A lopper's hardened steel tang is fixed in a round tube, and this piece fills the space along one edge of the tang; an identical piece fills the other. Measure from the tube's mouth.

The tube is 22 mm outside with a 19 mm bore. The tang is 5.5 mm thick and 17 mm wide at the mouth, narrows by 0.4° on each edge, and ends 77 mm inside. A 4 mm pin runs through the tang's thickness at the middle of its width, 5.5 mm in. A plastic ferrule with a 22.2 mm bore caps the mouth; its end wall is 2 mm thick and stands 1 mm in front of the tube. Cutting puts 141 N m on the joint in the plane of the tang's width, so at least 2 kN presses on this piece near the mouth. There must be no play, no steel corner may touch the tube, and the piece must not slide down the bore. It will get damp. 240,000 are needed a year.

The joint needs a stiff filler that still gives enough to be wedged, so I choose PA6 with 30 % glass, injection moulded.

Each half has a flat-floored channel 5.4 mm wide that grips the 5.5 mm tang and carries the load from its flat edge to the round bore. The floor follows the 0.4° taper. It is 0.05 mm tight against the tang, and the outside is 19.1 mm across in a 19 mm bore. Pressing the tang home therefore takes up all play.

It is 78 mm long, so the load couple has the whole tang to act on. A 1 mm rim, 22 mm across, stops against the tube's end. The halves leave a 0.6 mm slit, which lets them be squeezed.

Twelve pockets open from the slit face and leave ribs and side walls near 1.8 mm, which limits sink marks. The channel's floor is thinner: near the mouth it is 1.1 mm at its middle and 0.7 mm at its corners. A half-round groove lets the pin through. It is 4.5 mm across, because at the pin's own 4 mm it would leave no clearance.

CAD program (FreeCAD, mm):

```python
"""Tang sleeve. One of two halves: its channel takes an edge of the tang and spreads the load over the tube's wall.

z = 0 is the rim's front face, 1 mm in front of the tube's mouth; z runs into the tube.
"""

import math
import FreeCAD as App
import Part
from FreeCAD import Vector

INNER_D = 22
INNER_WALL = 1.5
INNER_BORE = INNER_D - 2 * INNER_WALL
PIN_D = 4
PIN_HOLE = PIN_D + 0.5  # the pin passes through the sleeve with clearance
TIGHT = 0.1  # on the diameter of plastic pieces that are pressed
DRAFT = 0.6
JAW_T = 5.5  # both jaws are ground from one strip and take the same sleeve
TANG_L, TANG_W, TANG_TAPER, TANG_PIN_AT = 80, 17, 0.4, 8.5  # the taper wedges the sleeve into the tube
FERRULE_WALL = 2
SLEEVE_L, SLEEVE_WALL, SLEEVE_RIM, SLEEVE_SLIT = TANG_L - FERRULE_WALL, 1.8, 1, 0.6
SLEEVE_POCKETS, POCKET_W, POCKET_DEPTH = 6, 2.7, 5.5


def tang_half(z):
    """Half the tang's width, z behind the ferrule's front face, which is 3 mm in front of the tube's mouth."""
    return TANG_W / 2 - z * math.tan(math.radians(TANG_TAPER))


radius, pitch = (INNER_BORE + TIGHT) / 2, (SLEEVE_L - 2 * SLEEVE_WALL) / SLEEVE_POCKETS
floor_y, tilt = tang_half(FERRULE_WALL) - TIGHT / 2, math.radians(TANG_TAPER)
draft = math.tan(math.radians(DRAFT))


def pocket_outline(z):
    """The pocket's rounded rectangle at height z, narrowed by the draft."""
    x, y = POCKET_W / 2 - 0.8, (pitch - SLEEVE_WALL) / 2 - 0.8
    centres = [(x, y), (-x, y), (-x, -y), (x, -y)]
    arcs = [
        Part.makeCircle(0.8 - z * draft, Vector(cx, cy, z), Vector(0, 0, 1), 90 * i, 90 * (i + 1))
        for i, (cx, cy) in enumerate(centres)
    ]
    edges = []
    for i, arc in enumerate(arcs):
        edges += [Part.makeLine(arcs[i - 1].Vertexes[-1].Point, arc.Vertexes[0].Point), arc]
    return Part.Wire(edges)


pocket = Part.makeLoft([pocket_outline(0), pocket_outline(POCKET_DEPTH)], True, True)
pocket = pocket.rotated(Vector(0, 0, 0), Vector(1, 0, 0), -90)
pocket_x = (JAW_T + 2 * SLEEVE_WALL + POCKET_W) / 2
pockets = Part.makeCompound([
    pocket.translated(Vector(x, 0, SLEEVE_WALL + (i + 0.5) * pitch))
    for i in range(SLEEVE_POCKETS)
    for x in (-pocket_x, pocket_x)
])
pockets = Part.makeCylinder(radius - SLEEVE_WALL, SLEEVE_L).common(pockets)

other_half = Part.makeBox(
    2 * INNER_D, INNER_D, SLEEVE_L, Vector(-INNER_D, SLEEVE_SLIT / 2 - INNER_D, 0)
)

half_w = (JAW_T - TIGHT) / 2
open_w = half_w + radius * draft
channel = Part.Face(Part.makePolygon([
    Vector(-half_w, 0, -SLEEVE_L),
    Vector(half_w, 0, -SLEEVE_L),
    Vector(open_w, -radius, -SLEEVE_L),
    Vector(-open_w, -radius, -SLEEVE_L),
    Vector(-half_w, 0, -SLEEVE_L),
])).extrude(Vector(0, 0, 3 * SLEEVE_L))
channel = channel.rotated(Vector(0, 0, 0), Vector(1, 0, 0), TANG_TAPER).translated(Vector(0, floor_y, 0))

# lead-in on the channel's floor, 0.2 deep and 2.5 long
lead_in = Part.Face(Part.makePolygon([
    Vector(-half_w, floor_y + 0.2, 0),
    Vector(-half_w, floor_y - 2.5 * math.sin(tilt), 2.5 * math.cos(tilt)),
    Vector(-half_w, floor_y - 1, 0),
    Vector(-half_w, floor_y + 0.2, 0),
])).extrude(Vector(JAW_T - TIGHT, 0, 0))

pin = Part.makeCylinder(
    PIN_HOLE / 2, 2 * INNER_D, Vector(-INNER_D, 0, TANG_PIN_AT - FERRULE_WALL), Vector(1, 0, 0)
)

# the full round with its rim, chamfered 0.4 at the front and 0.8 at the back
profile = Part.makePolygon([
    Vector(0, 0, 0),
    Vector(INNER_D / 2 - 0.4, 0, 0),
    Vector(INNER_D / 2, 0, 0.4),
    Vector(INNER_D / 2, 0, SLEEVE_RIM),
    Vector(radius, 0, SLEEVE_RIM),
    Vector(radius, 0, SLEEVE_L - 0.8),
    Vector(radius - 0.8, 0, SLEEVE_L),
    Vector(0, 0, SLEEVE_L),
    Vector(0, 0, 0),
])
sleeve = Part.Face(profile).revolve(Vector(0, 0, 0), Vector(0, 0, 1), 360)
for tool in (other_half, channel, lead_in, pockets, pin):
    sleeve = sleeve.cut(tool)

result = sleeve
Part.show(result)
```
